Two of these uprights stand at the front of a cabinet's welded steel frame, each between a 30 mm square sill and a 30 mm square top rail whose underside lies 593 mm above the sill. Two more 30 mm square rails meet its rear face, centred 208 and 448 mm up, and on the same face, along its centreline, hang two door hinges, centred 95 and 525 mm up, each with two M4 screws 36 mm apart. The post carries about 300 N from above and a 5 kg door, the inside can't be reached once the frame is welded, and 200 are needed a year.

Strength hardly matters here: 300 N on some 400 mm² of steel is under 1 MPa. The joints decide the section. A 30 mm square tube meets sill and rails flush, so no edge stands proud. At each joint two welds are plain fillets on a flat face, and the two along the flush sides fill the groove beside a corner that is rounded to 5 mm. S235 welds without care.

The hinge screws set the wall. Nobody can hold a nut inside a closed frame, so the screws need threads in the tube itself. A 4 mm wall gives M4 between five and six turns. A 2 mm wall would give fewer than three, and each hole would need a rivet nut.

The post is sawn square to 593 mm. Its four holes lie on the centreline of one face, at 77, 113, 507 and 543 mm, and are drilled and tapped in a jig before welding. They are in the middle of the face, so the same post serves left and right.

CAD program (CadQuery, mm):

```python
"""Front post."""

import cadquery as cq

WAIST_Z = 858
SILL_Z = 205
HINGE_ZS = (330, 760)
BAR, BAR_WALL, PANEL_THREAD = 30, 4, 4


def both(size):
    return (-size, size)


def box_section(w, h, wall, radius, length):
    outer = cq.Workplane("XY").rect(w, h).extrude(length).edges("|Z").fillet(radius)
    inner = cq.Workplane("XY").rect(w - 2 * wall, h - 2 * wall).extrude(length).edges("|Z").fillet(radius - wall)
    return outer.cut(inner)


HINGE_SCREWS = [(0, z + dz - SILL_Z - BAR) for z in HINGE_ZS for dz in both(18)]
length = WAIST_Z - SILL_Z - 2 * BAR

threads = (
    cq.Workplane("YZ", origin=(-BAR / 2, 0, 0))
    .pushPoints(HINGE_SCREWS)
    .circle(PANEL_THREAD / 2)
    .extrude(BAR_WALL)
)
tube = box_section(BAR, BAR, BAR_WALL, BAR_WALL + 1, length).cut(threads)

result = tube
```
